The robot's mast stands on three 50 mm square steel tubes with 6 mm outer corner radius, turned 45° so that a corner faces forward. I need the base that joins them to the sliding deck below. Datum is the point midway between the two front tubes, x forward. Tube centres are at (0, ±160) and (−160, 0) mm. The deck is flat steel from x −176 to 164 and y ±174, with M16 threads at x −126 and 89, y ±100. The load tips the mast forward with up to 2.6 kN m and sideways with up to 1.7 kN m. When the lift is fully down, two 12 mm thick stop plates land on the base at x 119 to 159, y ±84 to ±96. The welded mast is dipped in baths, and its tubes must drain when it is lifted out. The mast has to come off for transport. Forty a year.

A single flat plate does the job: the tubes are welded on top and bolts go down into the deck. I cut it by laser from 15 mm S355.

The outline is a disc of 410 mm diameter with its centre at x −34. The outermost tube corner lies about 196 mm from that centre, so some 9 mm remain for the weld even at the tightest point. Forward, the disc reaches x 171, and each stop plate lands on at least 28 of its 40 mm.

Four 17.5 mm holes match the deck's M16 threads. When the mast tips forward, the plate bears on the deck under the front tubes, so the rear pair works on a 126 mm lever: 2600 / 0.126 / 2 = 10.3 kN per bolt. Tipping sideways, it bears under one front tube, on a 260 mm lever, which adds 3.3 kN, still little for an M16.

Under each tube's centre is a 15 mm hole, so the baths run out before the foot is bolted to the deck.

CAD program (CadQuery, mm):

```python
"""Mast foot."""

import cadquery as cq

CLEAR = {4: 4.5, 5: 5.5, 6: 6.6, 8: 9, 10: 11, 12: 13.5, 16: 17.5, 20: 22}  # ISO 273 medium
POST_Y = 160
FOOT_T, FOOT_R, FOOT_BACK = 15, 205, 34
FOOT_BOLTS = [(x, y) for x in (-126, 89) for y in (-100, 100)]

result = (
    cq.Workplane("XY")
    .center(-FOOT_BACK, 0)
    .circle(FOOT_R)
    .extrude(FOOT_T)
    .cut(cq.Workplane("XY").pushPoints(FOOT_BOLTS).circle(CLEAR[16] / 2).extrude(FOOT_T))
    .cut(
        cq.Workplane("XY")
        .pushPoints([(0, -POST_Y), (0, POST_Y), (-POST_Y, 0)])  # the posts drain
        .circle(15 / 2)
        .extrude(FOOT_T)
    )
)
```
